Design the plate that carries a lawn tractor's engine between two frame rails. The datum is the crankshaft axis, x forward and y left; the rails' inner faces are at y = ±160 mm. The engine and the parts on its shaft weigh 34 kg and see bumps of 5 g. Its four M8 feet lie on a 254 mm circle at 45° to the axes, and a 35.3 mm shaft collar passes through.

These parts also mate with it:
- a clutch stay's rubber grommet, for a 20 mm hole at (128, 0)
- an M10 idler bolt, adjustable from (-165, -105) to (-165, -138)
- an M8 arm pivot at (-215, -135) and an M8 spring anchor at (-115, -45)
- a pedal finger, 6 mm thick and 26 mm wide, at y = -90. It hangs from a pivot at x = -200, 51 mm above the plate's underside, and must be stopped upright and at 21° rearward.

Yearly need: 20,000.

One flat stamping in 4 mm S355 does all these jobs, and every hole keeps its place relative to the crankshaft. It is welded to the rails along its sides and powder coated.

At 5 g the engine pushes with 1,670 N. Half of it, acting 70 mm from a rail, gives 58 N·m. The weakest section runs through the 60 mm crankshaft hole and the grommet's hole, where 210 mm of width is left: 210 × 4²/6 = 560 mm³, so 104 MPa.

The plate is 290 mm long under the engine. Only a tongue on the right reaches 108 mm further back, because the idler, the arm pivot and the pedal finger are all there. The idler's slot is 10.4 mm wide and gives 33 mm of adjustment. The finger's slot is 7 mm wide and about 46.5 mm long; its two ends are the pedal's stops, so no separate stops are needed.

The part in CadQuery (millimetres):

```python
"""Engine plate. The crankshaft axis stands at x = 1000, y = 0, and the plate's underside at z = 345."""

from math import cos, radians, sin, tan
import cadquery as cq

RAIL_IN = 160
RAIL_LOW = 345
PLATE_T = 4  # sheet thickness
M8 = 9
CRANK = (1000, 0)
ENGINE_BOLT_R = 127
ENGINE_BOLTS = (135, 225, 45, -45)
STAY_AT = (1128, 0)
V_IDLER = (835, -105)
V_SLOT = 33
IDLER_PIVOT = (785, -135)
PLATE_PIN = (885, -45)
PEDAL_AT = (800, 396)
PEDAL_SWING = 21
FINGER_Y = -90
FINGER_W = 26


def polar(r, angle, about=(0, 0)):
    return about[0] + r * cos(radians(angle)), about[1] + r * sin(radians(angle))


def corner(x, y):
    """Selects the upright edge at a corner of the plate."""
    return cq.selectors.NearestToPointSelector((x, y, RAIL_LOW + PLATE_T / 2))


x, depth = PEDAL_AT[0], PEDAL_AT[1] - RAIL_LOW
back = x - depth * tan(radians(PEDAL_SWING)) - FINGER_W / 2 / cos(radians(PEDAL_SWING))
finger_x0, finger_x1 = back - 0.02, x + FINGER_W / 2 + 0.02

plate = (
    cq.Workplane("XY", origin=(0, 0, RAIL_LOW))
    .polyline([(752, -RAIL_IN), (1150, -RAIL_IN), (1150, RAIL_IN), (860, RAIL_IN), (860, -60), (752, -60)])
    .close()
    .extrude(PLATE_T)
    .edges(corner(752, -RAIL_IN)).fillet(20)
    .edges(corner(860, -60)).fillet(15)
    .edges(corner(752, -60)).fillet(4)
    .edges("|Z and (>X or >Y)").fillet(4)
)

result = (
    plate
    # its ends stop the pedal
    .pushPoints([((finger_x0 + finger_x1) / 2, FINGER_Y)])
    .rect(finger_x1 - finger_x0, 7)
    .cutBlind(PLATE_T)
    .pushPoints([CRANK])
    .circle(60 / 2)
    .cutBlind(PLATE_T)
    # takes up a stretched belt
    .pushPoints([(V_IDLER[0], V_IDLER[1] - V_SLOT / 2)])
    .slot2D(V_SLOT + 10.4, 10.4, 90)
    .cutBlind(PLATE_T)
    .pushPoints([STAY_AT])
    .circle(20 / 2)
    .cutBlind(PLATE_T)
    .pushPoints([*[polar(ENGINE_BOLT_R, a, CRANK) for a in ENGINE_BOLTS], PLATE_PIN, IDLER_PIVOT])
    .circle(M8 / 2)
    .cutBlind(PLATE_T)
)
```
